We need 200,000 output shafts a year for a steering servo that stalls at 183 N mm. The datum is a fixed thrust face under the wheel. Below it is a bearing bore, 2.95 mm at the mouth and narrowing by 0.5° a side, with a 0.3 mm countersink at 45°; above it a bush with a 4 mm bore, from 3.2 to 5.2.

A 10-tooth pinion drives it at 7.2 mm centres: module 0.4, 20°, shifted +0.35, 5.1 across, reaching 2.5 high. A ring round the bush, 3.45 in radius with a 4.96 mm bore, and two stop ribs outside it hang down to 2.9 from a roof at 4.25; their faces stand 70° each side of the line to the pinion, and travel is 90° each way. The wheel's room is 11.5 across. The arm needs a 20-tooth, 3.9 mm spline from 6 to 11, and an M2 x 6 screw that enters by 4.1. From below, a potentiometer's 1.4 mm shaft, slit and flatted to 1.1 over its last 2.5 mm, ends at -5.5 and must follow without play.

183 N mm at a pitch radius of 5.2 mm is 35 N on the teeth. I estimate 100 MPa at their roots, beyond acetal but under half of zinc's yield. Die casting also makes wheel, shaft, spline and stop in one piece, with nothing to cut.

The wheel has 26 teeth and is 2.5 mm thick. The die parts at its upper face, and stem and spline taper away from there. The stem is 2.9 mm across and 7.8 long, the journal 3.96. A collar below the bush limits lift to 0.25 mm.

A nub 40° wide stands opposite the pinion at mid-travel. It fills the tooth gaps there, and the pinion never reaches them. The arm screw forms its thread in a cored hole, 1.85 mm across and 5 deep. The sensor's socket squeezes the slit shaft only within its last 0.4 mm, by 0.03, and widens by 2° a side toward its mouth, so that the prongs can spring.

The model, in FreeCAD:

```python
"""Output gear. Stem, wheel, journal and spline in one zinc casting. z = 0 is the wheel's underside, which rests on the fixed thrust face"""

import math
import FreeCAD as App
import Part
from FreeCAD import Vector

TOP = 30
WALL = 1.05
DRAFT = 0.5
EDGE_R = 0.2
PIN_FIT = 0.04
JOURNAL_FIT = 0.04
KEY_PRESS = 0.03
PASSING = 0.5
LEAD_IN, BREAK = 0.3, 0.15  # chamfers: at a mouth, and on the end that enters it
ARM_PILOT_D = 1.85
ARM_PILOT_DEPTH = 5
HUB_Z = 31.2
NECK_H = 0.5
SPLINE_TEETH, SPLINE_D, SPLINE_ROOT_D, SPLINE_L, SPLINE_DRAFT = 20, 3.9, 3.5, 5, 1  # the 20T spline of micro servos
SPLINE_Z = HUB_Z - NECK_H
MESH_4 = (0.4, 10, 26, 0.6, 0.03)
PRESSURE_ANGLE = 20
PINION_SHIFT = 0.35
ROOT_CLEARANCE = 0.25
WHEEL_FILLET = 0.65
TOOTH_BEVEL = 0.2  # on the ends that slide into mesh
WHEEL_3_H = 1.3
WHEEL_4_H = 2.5
DISH_WEB = 0.6
HOOD_TOP = 21.8
GEAR_3_Z = HOOD_TOP + DISH_WEB + PASSING
OUTPUT_Z = GEAR_3_Z + WHEEL_3_H + PASSING
WHEEL_4_TOP = OUTPUT_Z + WHEEL_4_H
BUSH_BORE = 4
JOURNAL_D = BUSH_BORE - JOURNAL_FIT
THRUST_D, OUTPUT_PLAY, STOP_GAP = 4.6, 0.25, 0.4
STEM_D, STEM_Z = 2.9, 16.9
NUB_HALF_ANGLE = 20
NUB_R0 = 3.7
NUB_R1 = 5.5
STOP_Z, NUB_TOP = WHEEL_4_TOP + STOP_GAP, TOP - WALL - STOP_GAP
BUSH_Z = STOP_Z + LEAD_IN
POT_Z = 15.6
POT_SHAFT_D = 1.4
POT_SHAFT_L = 3.6
POT_FLAT = 1.1
POT_END_GAP = 0.5
POT_GRIP, POT_SOCKET_DRAFT = BREAK + OUTPUT_PLAY, 2  # the output gear holds so much of the shaft's end, and still grips when it lifts


def lean(height, draft=DRAFT):
    """How far a drafted wall moves over that height."""
    return height * math.tan(math.radians(draft))


def polar(radius, degrees, z=0):
    return Vector(radius * math.cos(math.radians(degrees)), radius * math.sin(math.radians(degrees)), z)


def sector(inner, outer, half_angle, middle=0):
    first, last = middle - half_angle, middle + half_angle
    return Part.Face(Part.Wire([
        Part.Arc(polar(outer, first), polar(outer, middle), polar(outer, last)).toShape(),
        Part.LineSegment(polar(outer, last), polar(inner, last)).toShape(),
        Part.Arc(polar(inner, last), polar(inner, middle), polar(inner, first)).toShape(),
        Part.LineSegment(polar(inner, first), polar(outer, first)).toShape(),
    ]))


def serration(z, gap=0):
    """The output spline."""
    step = 360 / SPLINE_TEETH
    tooth = ((SPLINE_ROOT_D, -0.4), (SPLINE_D, -0.12), (SPLINE_D, 0.12), (SPLINE_ROOT_D, 0.4))
    points = [polar(d / 2 + gap, (k + part) * step, z) for k in range(SPLINE_TEETH) for d, part in tooth]
    return Part.makePolygon(points + points[:1])


def involute_gear(module, teeth, shift, addendum, mate_addendum, root_fillet, backlash=0, first_tooth=0):
    """Involute spur teeth with full round roots; the first tooth points at that angle."""
    pressure = math.radians(PRESSURE_ANGLE)
    pitch = module * teeth / 2
    base = pitch * math.cos(pressure)
    tip, root = pitch + module * addendum, pitch - module * (mate_addendum + ROOT_CLEARANCE)
    foot = root + module * root_fillet
    start = max(base, foot)
    thickness = math.pi / 2 + 2 * shift * math.tan(pressure) - backlash / module

    def half_angle(radius):
        roll = math.acos(base / radius)
        return math.degrees(thickness / teeth + math.tan(pressure) - pressure - math.tan(roll) + roll)

    radii = [start + share * (tip - start) for share in (0, 0.1, 0.33, 0.65, 1)]
    step, root_half = 360 / teeth, half_angle(start)
    edges = []
    for k in range(teeth):
        middle = first_tooth + k * step
        rising = [polar(radius, middle - half_angle(radius)) for radius in radii]
        falling = [polar(radius, middle + half_angle(radius)) for radius in reversed(radii)]
        gap = [polar(foot, middle + root_half), polar(root, middle + step / 2), polar(foot, middle + step - root_half)]
        crest = [rising[-1], polar(tip, middle), falling[0]]
        if start > foot:
            edges.append(Part.LineSegment(polar(foot, middle - root_half), rising[0]).toShape())
        edges += [Part.Arc(*points).toShape() for points in (rising[:3], rising[2:], crest, falling[:3], falling[2:])]
        if start > foot:
            edges.append(Part.LineSegment(falling[-1], gap[0]).toShape())
        edges.append(Part.Arc(*gap).toShape())
    return Part.Face(Part.Wire(edges))


def wheel(mesh):
    """A gap points along +x. The backlash comes off its teeth."""
    module, _, teeth, addendum, backlash = mesh
    return involute_gear(module, teeth, -PINION_SHIFT, addendum, 1 + PINION_SHIFT, WHEEL_FILLET, backlash, first_tooth=180 / teeth)


thrust_face = BUSH_Z - OUTPUT_PLAY - OUTPUT_Z
shoulder, end = SPLINE_Z - BREAK - OUTPUT_Z, SPLINE_Z + SPLINE_L - OUTPUT_Z
stem_l, teeth = OUTPUT_Z - STEM_Z, wheel(MESH_4)

# Wheel, with the lower ends of its teeth chamfered
tip = max(math.hypot(v.X, v.Y) for v in teeth.Vertexes)
bevel = Part.makeCone(tip - TOOTH_BEVEL, tip - TOOTH_BEVEL + WHEEL_4_H, WHEEL_4_H)
gear = teeth.extrude(Vector(0, 0, WHEEL_4_H)).common(bevel)

# Stop nub, thrust collar under the bush, and journal
nub = sector(NUB_R0, NUB_R1, NUB_HALF_ANGLE, 180).extrude(Vector(0, 0, NUB_TOP - OUTPUT_Z))
collar = Part.makeCylinder(THRUST_D / 2, thrust_face)
journal = Part.makeCylinder(JOURNAL_D / 2, shoulder)
gear = gear.multiFuse([nub, collar, journal]).removeSplitter()

# Spline, and the cored hole in which the arm screw forms its thread
spline = Part.makeLoft([serration(shoulder), serration(end, -lean(SPLINE_L, SPLINE_DRAFT))], True, True)
spline_end_r, spline_h = SPLINE_ROOT_D / 2 - BREAK, end - shoulder
spline = spline.common(Part.makeCone(spline_end_r + spline_h, spline_end_r, spline_h, Vector(0, 0, shoulder)))
gear = gear.fuse(spline).removeSplitter()
pilot = Part.makeCone(ARM_PILOT_D / 2 - lean(ARM_PILOT_DEPTH), ARM_PILOT_D / 2, ARM_PILOT_DEPTH, Vector(0, 0, end - ARM_PILOT_DEPTH))
mouth = ARM_PILOT_D / 2 + BREAK
gear = gear.cut(pilot).cut(Part.makeCone(mouth, 0, mouth, Vector(0, 0, end), Vector(0, 0, -1)))

# Stem, which runs in the bearing bore
stem = Part.makeCone(STEM_D / 2 - lean(stem_l), STEM_D / 2, stem_l, Vector(0, 0, -stem_l))
gear = gear.fuse(stem).removeSplitter()
rim = [e for e in gear.Edges if isinstance(e.Curve, Part.Circle)
       and abs(e.Curve.Radius - STEM_D / 2) < 0.01 and abs(e.Curve.Center.z) < 0.01]
gear = gear.makeFillet(EDGE_R, rim)
gear = gear.makeChamfer(BREAK, [e for e in gear.Edges if e.CenterOfMass.z < -stem_l + 0.001])

# Socket that only turns the potentiometer's shaft: it squeezes the tips of the slit end and widens below them, so that the prongs can spring
# Its sides and floor stay clear, and its lead-in follows the flat
grip = POT_Z + POT_SHAFT_L - POT_GRIP - OUTPUT_Z
socket_top = grip + POT_GRIP + POT_END_GAP
socket_r = (POT_SHAFT_D + PIN_FIT) / 2
widening = lean(grip + stem_l, POT_SOCKET_DRAFT)
left = (POT_FLAT - POT_SHAFT_D) / 2 - (POT_FLAT - KEY_PRESS) / 2
right = left + POT_FLAT - KEY_PRESS
bore = Part.makeCone(socket_r + widening, socket_r, grip + stem_l, Vector(0, 0, -stem_l))
bore = bore.fuse(Part.makeCylinder(socket_r, socket_top - grip, Vector(0, 0, grip)))
outline = [(left - widening, -stem_l), (left, grip), (left, socket_top),
           (right, socket_top), (right, grip), (right + widening, -stem_l), (left - widening, -stem_l)]
flats = Part.Face(Part.makePolygon([Vector(x, -STEM_D / 2, z) for x, z in outline])).extrude(Vector(0, STEM_D, 0))
gear = gear.cut(bore.common(flats))
# The edges of the socket's mouth are all shorter than the stem's outer edge
gear = gear.makeChamfer(LEAD_IN, [e for e in gear.Edges if e.CenterOfMass.z < -stem_l + 0.001 and e.Length < STEM_D])

result = gear
Part.show(result)
```
